The shoulder of a robot arm has a 212 mm round opening through which its reducer is screwed down, and this part closes it against dust and fingers. It lies in a recess of 246 mm diameter and 11 mm depth, on a flat with six M5 threads evenly spaced on a 229 mm circle, one of them straight below the centre. Nothing may stand out of the recess. Behind it, 45 mm below the centre, is a grease outlet plug that a fitter must reach with a hexagon key without removing the whole closure; a bought snap-in plug for a 75 mm hole in 3 mm sheet, 85 mm over its rim and 5 mm high, is available. It carries no load beyond a knock, and 300 are needed each year.

A flat disc does this, so it is laser-cut from S235 sheet and needs no tool. The snap-in plug asks for 3 mm, and that is stiff enough for a knock. At 244 mm across, the disc drops into the recess with 1 mm all round and overlaps the opening by 16 mm.

Six 5.5 mm holes take the M5 screws. The 75 mm hole sits 66 mm below the centre, not at 45: it still uncovers the grease outlet, since it reaches from 28.5 to 103.5 mm, and it lies in line with one screw, whose 8.5 mm head clears the plug's rim by nearly 2 mm. Screw heads and plug rise 5 mm above the sheet, 8 mm from the seat, so they stay inside the 11 mm recess. Tumbling takes off the sharp edges before powder coating.

CAD program (CadQuery, mm):

```python
"""Hub cover. Its inner face is z = 0, and +Y points down, to the grease outlet."""

import cadquery as cq

CLEARANCE = {3: 3.4, 4: 4.5, 5: 5.5, 6: 6.6, 8: 9, 10: 11, 12: 13.5, 16: 17.5, 20: 22}

HUB_COVER_D = 244
HUB_COVER_SCREWS = (5, 229, 6)
HUB_COVER_T, HUB_PLUG_D, HUB_PLUG_AT = 3, 75, (0, 66)

screw, bolt_circle, count = HUB_COVER_SCREWS

result = (
    cq.Workplane("XY")
    .circle(HUB_COVER_D / 2)
    .polarArray(bolt_circle / 2, 180 / count, 360, count)
    .circle(CLEARANCE[screw] / 2)
    .extrude(HUB_COVER_T)
    .moveTo(*HUB_PLUG_AT)
    .circle(HUB_PLUG_D / 2)
    .cutThruAll()
)
```
